The load deck of a remote-control sweeper chassis, on a tube frame. Datum: front edge, centre line; x left, y rearward, mm.
- Carry 160 kg outdoors; 200 a year.
- Rest on 40 mm tubes: x ±340; y 70, 280, 560, 840, 1255, 1350.
- Cover the rear tyres to x ±485; leave a bin 500 × 300 free from y 1460.
- Pass the steering head, Ø70, at (0, 158); M10 bolts at (−100, 180), (74, 184), (−50, 244), (45, 244).
- Pass chains 15 wide at x ±387, y 1228 and 1392, and a lever at x 244, y 126–199.
- M6 feet at (34, 333), (34, 399), (−148, 1165), (94, 1165).
- Hold, below the top face: front lamps (M6, x ±285 and ±435, 55 down), side markers (M5, y 140 and 250, 48 down), rear switches (Ø22, x ±398 and ±460, 50 down).

The tubes carry the load, so the deck spans at most 415 mm from one cross tube to the next. I take 3 mm S235, laser-cut and folded, because at 200 a year no press tool pays.

Lamps, markers and switches need upright faces 48 to 55 mm below the top. Five skirts, 105 mm deep, give them and stiffen the edges. The front and rear skirts close the corners, where 0.5 mm stays open for folding.

The deck is 1,000 mm wide, which covers each tyre by 15 mm. A notch 600 mm wide from y 1445 to the rear edge at 1780 frees the bin.

The head gets an 82 mm hole, 6 mm clear all round, and each chain run a 36 mm hole. The lever's slot runs from y 118 to 208, so 8 mm or more stays free at each end. It is repeated on the right. Some further holes pass cables. The cut edges are chamfered 0.3 mm.

CAD program (build123d, mm):

```python
"""Deck. Underside at z = 0. The skirts fold down; the front and rear ones close the corners."""

from math import asin, cos, hypot, pi, sin
from build123d import *

SIDES = RIGHT, LEFT = -1, 1
CLEAR = {3: 3.4, 4: 4.5, 5: 5.5, 6: 6.6, 8: 9, 10: 11, 12: 13}  # clearance holes, ISO 273
CORNER_GAP = 0.5  # stays open in the folded corners
EDGE_BREAK = 0.3  # on the cut edges of pieces too large to tumble
DECK_W, DECK_L, DECK_TOP, DECK_T, SKIRT = 1000, 1780, 440, 3, 105
DECK_UNDER = DECK_TOP - DECK_T
NOTCH_W, NOTCH_Y = 600, 1445  # the bin's place
SLOT_X, SLOT_Y, SLOT_L, SLOT_W = 244, 163, 90, 30  # clears the lift lever at both ends of its stroke
CHAIN_HOLE_Y, CHAIN_HOLE_D = 1310, 36
DROP_HOLE, LOOP_HOLE, LIFT_HOLE = (408, 915, 40), (445, 1062, 32), (-167, 353, 14)  # x, y, diameter
PAIRED_HOLES = [(432, 1686, 40), LOOP_HOLE, (457, 1203, 10), DROP_HOLE]
SINGLE_HOLES = [(-384, 199, 25), (-476, 981, 12), (-423, 1741, 8), (109, 240, 12), LIFT_HOLE, (-122, 1425, 10)]
LEAD_HOLE_D = 12  # behind each lamp
LOOM_HOLE, AERIAL_AT, AERIAL_M = (100, 1105, 22), (20, 1105), 6.35  # for a cable loom, and for an aerial with an SMA thread, 1/4-36
SWITCH_XS, SWITCH_Z, SWITCH_D = (460, 398), 390, 22  # in the rear skirts: a stop button at each corner, the key, and a socket for the body's stop buttons
REAR_Y = 1350
CHAIN_P = 12.7
CHAIN_LINKS = 100
TEETH = 40
PITCH_R = CHAIN_P / 2 / sin(pi / TEETH)
CHAIN_SPAN = (CHAIN_LINKS - TEETH) * CHAIN_P / 2
CHAIN_X, AXLE_Y = 387, 1292
CHAIN_LEAN = asin((REAR_Y - AXLE_Y) / CHAIN_SPAN)
STEER_Y = 158
HEAD_LOWER_D = 70
TOWER_BOLTS = [(-100, 22), (74, 26), (-50, 86), (45, 86)]
DRIVER_AT = (34, 366)
DRIVER_SCREWS = 66
LAMP_X = 360
LAMP_Z = 375
LAMP_FIXING = 150
LAMP_FIXING_UP = 10
AMBER_AT = 82
MARKER_Y = 195
MARKER_Z = 392
MARKER_FIXING = 110
BRAKE_AT, BRAKE_FIXING = (-106, 1165), (-42, 200)


def outline(points, plane=Plane.XY):
    """A polygon on a plane; a third number rounds that corner."""
    face = Face(Wire.make_polygon([(p[0], p[1], 0) for p in points]))
    for x, y, radius in (p for p in points if len(p) == 3):
        face = face.fillet_2d(radius, [min(face.vertices(), key=lambda v: hypot(v.X - x, v.Y - y))])
    return plane * (face if face.normal_at().Z > 0 else -face)


def fold(at, out, up, t, radius, leg=0):
    """The section of a square bend. It starts at a point on the sheet's inner face, runs out, and turns away from up into a straight leg."""
    with BuildSketch(Plane(at, x_dir=out, z_dir=Vector(out).cross(Vector(up)))) as sketch:
        with Locations((0, -radius)):
            Circle(radius + t)
            Circle(radius, mode=Mode.SUBTRACT)
            Rectangle(radius + t, radius + t, align=Align.MIN, mode=Mode.INTERSECT)
        if leg:
            with Locations((radius, -radius)):
                Rectangle(t, leg, align=(Align.MIN, Align.MAX))
    return sketch.sketch


def break_edges(part, t, size, relief=0, round_holes=True):
    """Chamfers both sides of a folded sheet's cut faces, which are those no wider than it is thick. Edges up to the length relief lie inside the folded corners, and stay square."""
    if size:
        cut = part.faces().filter_by(lambda face: 2 * face.area < t * sum(edge.length for edge in face.edges()))
        sides = {edge for face in part.faces() - cut for edge in face.edges()}
        chamfer([edge for edge in cut.edges() if edge in sides and edge.length > relief and (round_holes or not edge.is_closed)], size)


def rod(d, z0, z1, at=((0, 0),), plane=Plane.XY, mode=Mode.ADD):
    """Round bosses from z0 to z1 over a plane."""
    with Locations(*[plane.location * Pos(x, y, (z0 + z1) / 2) for x, y in at]):
        Cylinder(d / 2, abs(z1 - z0), mode=mode)


def holes(d, z0, z1, at=((0, 0),), plane=Plane.XY):
    rod(d, z0, z1, at, plane, Mode.SUBTRACT)


def pad(w, h, radius, z0, z1, at=((0, 0),), plane=Plane.XY, mode=Mode.ADD):
    """Blocks with round corners from z0 to z1 over a plane."""
    with BuildSketch(plane.offset(min(z0, z1))) as sketch:
        with Locations(*at):
            RectangleRounded(w, h, radius) if radius else Rectangle(w, h)
    extrude(sketch.sketch, abs(z1 - z0), mode=mode)


DRIVER_FEET = [(DRIVER_AT[0], DRIVER_AT[1] + s * DRIVER_SCREWS / 2) for s in SIDES]
BRAKE_FEET = [(BRAKE_AT[0] + x, BRAKE_AT[1]) for x in BRAKE_FIXING]
edge_break = EDGE_BREAK

edge, leg = 2 * DECK_T, SKIRT - 2 * DECK_T
half, tail, middle = DECK_W / 2 - edge, (DECK_W - NOTCH_W) / 2 - edge, -DECK_T - (leg + 1) / 2
with BuildPart() as part:
    extrude(outline([(-half, edge), (half, edge), (half, DECK_L - edge), (NOTCH_W / 2, DECK_L - edge), (NOTCH_W / 2, NOTCH_Y, 10),
                     (-NOTCH_W / 2, NOTCH_Y, 10), (-NOTCH_W / 2, DECK_L - edge), (-half, DECK_L - edge)]), DECK_T)
    extrude(fold((0, edge, 0), (0, -1, 0), (0, 0, 1), DECK_T, DECK_T, 1), half, both=True)
    pad(DECK_W, leg - 1, 0, 0, -DECK_T, [(0, middle)], Plane.XZ)
    for s in SIDES:
        extrude(fold((s * half, DECK_L / 2, 0), (s, 0, 0), (0, 0, 1), DECK_T, DECK_T, 1), DECK_L / 2 - edge, both=True)
        pad(DECK_L - 2 * (DECK_T + CORNER_GAP), leg - 1, 0, s * (DECK_W / 2 - DECK_T), s * DECK_W / 2, [(DECK_L / 2, middle)], Plane.YZ)
        extrude(fold((s * (half - tail / 2), DECK_L - edge, 0), (0, 1, 0), (0, 0, 1), DECK_T, DECK_T, 1), tail / 2, both=True)
        pad(tail + edge, leg - 1, 0, DECK_T - DECK_L, -DECK_L, [(s * (DECK_W + NOTCH_W) / 4, middle)], Plane.XZ)
    with BuildSketch():
        chain_holes = [(CHAIN_X, CHAIN_HOLE_Y + s * round(PITCH_R / cos(CHAIN_LEAN)), CHAIN_HOLE_D) for s in SIDES]
        for x, y, d in SINGLE_HOLES + [(s * x, y, d) for x, y, d in PAIRED_HOLES + chain_holes for s in SIDES] + [(0, STEER_Y, HEAD_LOWER_D + 12), LOOM_HOLE, (*AERIAL_AT, AERIAL_M + 0.25)]:
            with Locations((x, y)):
                Circle(d / 2)
        with Locations(*[(s * SLOT_X, SLOT_Y) for s in SIDES]):
            RectangleRounded(SLOT_W, SLOT_L, 8)
    extrude(amount=DECK_T, mode=Mode.SUBTRACT)
    holes(CLEAR[10], 0, DECK_T, [(x, STEER_Y + y) for x, y in TOWER_BOLTS])
    holes(CLEAR[6], 0, DECK_T, DRIVER_FEET + BRAKE_FEET)
    lamp_z, marker_z = LAMP_Z + LAMP_FIXING_UP - DECK_UNDER, MARKER_Z - DECK_UNDER
    holes(CLEAR[6], 0, -DECK_T, [(s * LAMP_X + k * LAMP_FIXING / 2, lamp_z) for s in SIDES for k in SIDES], Plane.XZ)
    holes(LEAD_HOLE_D, 0, -DECK_T, [(s * (LAMP_X + AMBER_AT / 2), lamp_z) for s in SIDES], Plane.XZ)
    holes(CLEAR[5], -DECK_W / 2, DECK_W / 2, [(MARKER_Y + k * MARKER_FIXING / 2, marker_z) for k in SIDES], Plane.YZ)
    holes(LEAD_HOLE_D, -DECK_W / 2, DECK_W / 2, [(MARKER_Y, marker_z)], Plane.YZ)
    holes(SWITCH_D + 0.4, DECK_T - DECK_L, -DECK_L, [(s * x, SWITCH_Z - DECK_UNDER) for s in SIDES for x in SWITCH_XS], Plane.XZ)
    break_edges(part, DECK_T, edge_break, relief=DECK_T / 2)

result = part.part
```
